This part leads the air of a T-shirt cannon from its firing chamber to the neck that holds the valve and barrel. The chamber is an aluminium tube, 108 mm outside with a 4 mm wall, lying crosswise; its side may be opened by up to 95 mm. The neck has a G1 male thread 17 mm long and a shoulder 48 mm across, which must seat 108 mm from the tube's axis. The part should add at least 0.14 litres of air. It sees 8.3 bar at worst, 2.6 kN of recoil along its axis, and 70 N m of bending if the barrel is blocked while it is being raised. One is made a year.

The volume asks for a wide branch and the neck for a narrow thread, so the part is a short can with a boss. I turn it from 6061-T6, which welds to the tube: 90 mm outside, 82 mm bore, 90 mm long. With the cone behind the thread it holds about 0.163 litres beyond the tube's bore, but its wall takes up 0.022 litres inside the tube. So it adds 0.141 litres, just enough.

The wide end is cut square, 18 mm from the tube's axis. At the sides the tube's inner wall lies about 22 mm from that axis, so the end reaches inside all round and needs no saddle cut.

Pressure gives 0.83 × 41 / 4 = 8.5 MPa in the 4 mm wall, and 70 N m of bending adds about 3 MPa. A 14 mm radius rounds the outer shoulder, where about 3.8 mm of wall remains over the inner corner.

The boss is 56 mm across, to seat the neck's whole shoulder, and its thread is 18 mm deep for the 17 mm stud.

The part in CadQuery (millimetres):

```python
"""Chamber branch. z runs toward the neck; the chamber tube's axis lies at z = 72."""

import cadquery as cq

CHAMBER_S = 72
CHAMBER_WALL = 4
G1 = 33.25
BRANCH_D, BRANCH_S, BRANCH_SHOULDER, BRANCH_END, BRANCH_BOSS = 90, CHAMBER_S + 18, 152, 180, 56

BRANCH_BORE = BRANCH_D - 2 * CHAMBER_WALL

branch = (
    cq.Workplane("XZ")
    .moveTo(BRANCH_D / 2 - 0.5, BRANCH_S)
    .lineTo(BRANCH_D / 2, BRANCH_S + 0.5)
    .lineTo(BRANCH_D / 2, BRANCH_SHOULDER - 14)
    .tangentArcPoint((BRANCH_D / 2 - 14, BRANCH_SHOULDER), relative=False)
    .lineTo(BRANCH_BOSS / 2 + 2, BRANCH_SHOULDER)
    .tangentArcPoint((BRANCH_BOSS / 2, BRANCH_SHOULDER + 2), relative=False)
    .lineTo(BRANCH_BOSS / 2, BRANCH_END - 2)
    .lineTo(BRANCH_BOSS / 2 - 2, BRANCH_END)
    .lineTo(G1 / 2, BRANCH_END)
    .lineTo(G1 / 2, BRANCH_END - 18)
    .lineTo((G1 + 4) / 2, BRANCH_END - 18)
    .lineTo((G1 + 4) / 2, BRANCH_SHOULDER - 2)
    .lineTo(BRANCH_BORE / 2, BRANCH_SHOULDER - 12)
    .lineTo(BRANCH_BORE / 2, BRANCH_S + 0.5)
    .lineTo(BRANCH_BORE / 2 + 0.5, BRANCH_S)
    .close()
    .revolve(360, (0, 0), (0, 1))
)

result = branch
```
